- The wearer turns this screw by a knob to set how strongly a vest lifts the arm. It moves a nut along a lever and must hold its setting unaided.
- All distances run along the screw from the lever's hinge.
- Nut: brass, 11 mm long, its centre travelling from 28 to 56 mm. It is tapped to suit.
- Lever: a bore of 5.3 mm between 65.5 and 75.5 mm.
- Thrust ball bearing, 5 x 10 x 4 mm, on the bore's outer face.
- The acetal knob is pressed on beyond the bearing. Its bore is 4.92 mm across and 8 mm deep.
- The nut is pulled toward the hinge with up to 191 N, and away from it with up to 65 N.
- Sweat and dust, no lubrication. Needed: 4,000 a year.

Sweat decides for stainless steel; 303 turns freely. The thread is M5 x 0.8: its lead angle is 3.3°, well below the friction angle of steel on brass, so the load can't turn it.

The thread runs from 23.5 to 61.5 mm, which fills the nut at the far end of its travel. Next comes a 4.95 mm journal through the lever and the bearing, then a collar, 9.5 mm across, that bears on it. The 191 N pull passes there. For the opposite pull, a clip sits in a groove at the bore's inner end. The groove's 3.2 mm core is the weakest section: 191 / 8.0 = 24 MPa.

The bearing goes on over the thread, so the land from 63.5 to 64.7 mm is turned to 4.95 mm, like the journal: 5.0 mm would leave no play in the bearing's 5 mm bore. On a smooth stub the knob could slip, so the stub has a straight knurl, 5.0 mm over the crests, which stand 0.04 mm proud of the knob's bore all round and bite into it.

Stub, collar and journal are turned in one chucking, so they run true. The slender thread is cut in a second, on a centre.

The part in build123d (millimetres):

```python
"""Adjuster screw. z is the distance from the hinge. The pull on the nut draws its collar against a thrust bearing, and a clip holds it the other way; the knob is pressed on its knurled outer end. Thread and knurl are drawn plain, at their crests."""

from build123d import *

RELIEF_W = 2
BEARING_U = (65.5, 75.5)
SCREW_D = 5
SCREW_TIP = 23.5
JOURNAL_D = 4.95  # and of the land next to the clip's groove, so that the bearing passes it
SCREW_COLLAR_D = 9.5
SCREW_COLLAR_T = 1.5
THRUST_T = 4
KNOB_STUB = 7.5  # with a straight knurl, 5.0 over the crests
PIN_GROOVE_D, PIN_GROOVE_W, PIN_END = 3.2, 0.7, 1.2  # for a DIN 6799 clip


def oblong(x0, x1, y0, y1):
    return [(x0, y0), (x1, y0), (x1, y1), (x0, y1)]


def turned(profile, angle=360):
    """A solid of revolution about z through (radius, z) points."""
    return Solid.revolve(Face(Wire.make_polygon([(r, 0, z) for r, z in profile])), angle, Axis.Z)


def stepped(d, start, end, edge=0.4):
    """One diameter of a turned profile, with a chamfer where it starts."""
    return [(d / 2 - edge, start), (d / 2, start + (edge if end > start else -edge)), (d / 2, end)] if edge else [(d / 2, start), (d / 2, end)]


JOURNAL = (BEARING_U[0] - 0.1, BEARING_U[1] + THRUST_T)
KNOB_SEAT = JOURNAL[1] + SCREW_COLLAR_T
SCREW_END, SCREW_CLIP = KNOB_SEAT + KNOB_STUB, JOURNAL[0] - PIN_GROOVE_W
SCREW_SHOULDER = SCREW_CLIP - PIN_END
SCREW_STUB = [*stepped(SCREW_D, SCREW_END, KNOB_SEAT), *stepped(SCREW_COLLAR_D, KNOB_SEAT, JOURNAL[1], 0)]
SCREW_SHANK = stepped(SCREW_D, SCREW_TIP, SCREW_SHOULDER, 0.6)
SCREW_GROOVES = [(PIN_GROOVE_D, SCREW_CLIP, JOURNAL[0]), (3.8, SCREW_SHOULDER - RELIEF_W, SCREW_SHOULDER)]  # for the clip, and the thread's relief

with BuildPart() as screw:
    add(turned([(0, SCREW_END), (0, SCREW_TIP), *SCREW_SHANK, *stepped(JOURNAL_D, SCREW_SHOULDER, JOURNAL[1], 0), *SCREW_STUB[::-1]]))
    add([turned(oblong(d / 2, SCREW_D, z0, z1)) for d, z0, z1 in SCREW_GROOVES], mode=Mode.SUBTRACT)

result = screw.part
```
